- A fixed axle; a track wheel turns on it on two 6004 bearings (20 × 42 × 12).
- Positions along the axle, from the inner face of the inner support plate:
  - inner plate, 0–5, hole 20
  - loose spacer, 5–27
  - inner bearing, 27–39
  - outer bearing, 140–152
  - shim, 152–154
  - outer support bar, 154–160, hole 20
- The inner bearing is fitted in the workshop. The outer one, already in its wheel half, must slide on by hand after the track is in place.
- The axle must keep plate and bar from moving off its ends.
- Room: from −4.5 to 173.
- Load: 4 kN from the track, shared by both bearings, and up to 2 kN of chain pull, 15 mm from the inner bearing's middle, towards the inner plate.
- Outdoors. 4,000 a year.

With chain and track pulling the same way, the inner bearing loads the axle with 2.0 + 2.0 × 128 / 113 = 4.3 kN. The inner plate answers with 3.5 kN at 30.5 mm, which makes 108 N m. On 20 mm that is 140 MPa, comfortable for C45.

Bright bar of 25 mm is left as it is between the bearings, from 39 to 140, and its two ends are the bearings' shoulders. So only the ends are turned, each in one chucking. The inner seat is 20.01, a light press. The outer one is 19.98 and goes on by hand. Everything else is 19.94, so bearings, plate and bar slide over it freely.

Circlips hold the ends, in grooves 19 across and 1.3 wide. They start 0.3 beyond the plate and the bar, which leaves play for fitting. The axle is 167.3 long, from −3.3 to 164, and is blackened.

The inner groove needs that 0.3. If it ended at the plate's face, the circlip, 1.2 thick, would have only 0.1 of play. Rolled 5 mm plate can be 0.2 over size, and then the circlip would not go in. With the groove between −1.6 and −0.3 the play is 0.4, and such a plate still leaves 0.2.

The model, in FreeCAD:

```python
"""Axle. It stands on its inner end: z = 0 here is -3.3 in the brief, and z runs outward."""

import FreeCAD as App
import Part
from FreeCAD import Vector

BODY_X = 58
BRACKET = (64, 128, 6)
RAIL_T = 11
RAIL_WEB = 5
INNER_X = BODY_X + BRACKET[2] + RAIL_T
BEAM_L = 139
OUTER_X = INNER_X + BEAM_L
RAIL_FACE = OUTER_X + RAIL_T
GUIDE_T = 5
GUIDE_X = INNER_X - RAIL_WEB - GUIDE_T
WHEEL_X = 92
HALF_L = 62.5
BEARING = (20, 42, 12)  # 6004
AXLE_SEAT = BEARING[0] + 0.01
AXLE_FREE_SEAT = BEARING[0] - 0.02
AXLE_X, AXLE_L, AXLE_D, AXLE_BAR, AXLE_PLAY = 61.7, 167.3, 20, 25, 0.3  # the play is between each groove and its plate or bar


def section(*points):
    """Half the section of a round piece, as radius and height."""
    corners = [Vector(x, 0, z) for x, z in points]
    return Part.Face(Part.makePolygon(corners + corners[:1]))


def ring(bore, outside, length):
    return Part.makeCylinder(outside / 2, length).cut(Part.makeCylinder(bore / 2, length))


AXLE_SHOULDERS = WHEEL_X + BEARING[2] - AXLE_X, WHEEL_X + 2 * HALF_L - BEARING[2] - AXLE_X
AXLE_GROOVE = (19, 1.3)  # DIN 471
AXLE_GROOVES = GUIDE_X - AXLE_PLAY - AXLE_GROOVE[1] - AXLE_X, RAIL_FACE + AXLE_PLAY - AXLE_X
AXLE_SLIP = AXLE_D - 0.06

(a, b), r, free, slip = AXLE_SHOULDERS, AXLE_SEAT / 2, AXLE_FREE_SEAT / 2, AXLE_SLIP / 2
axle = section((0, 0), (slip - 0.5, 0), (slip, 0.5), (slip, a - BEARING[2] - 1), (r, a - BEARING[2]), (r, a), (AXLE_BAR / 2, a), (AXLE_BAR / 2, b), (free, b), (free, b + BEARING[2]),
               (slip, b + BEARING[2] + 1), (slip, AXLE_L - 0.5), (slip - 0.5, AXLE_L), (0, AXLE_L)).revolve(Vector(0, 0, 0), Vector(0, 0, 1), 360)
for z in AXLE_GROOVES:
    axle = axle.cut(ring(AXLE_GROOVE[0], AXLE_BAR, AXLE_GROOVE[1]).translated(Vector(0, 0, z)))

result = axle
Part.show(result)
```
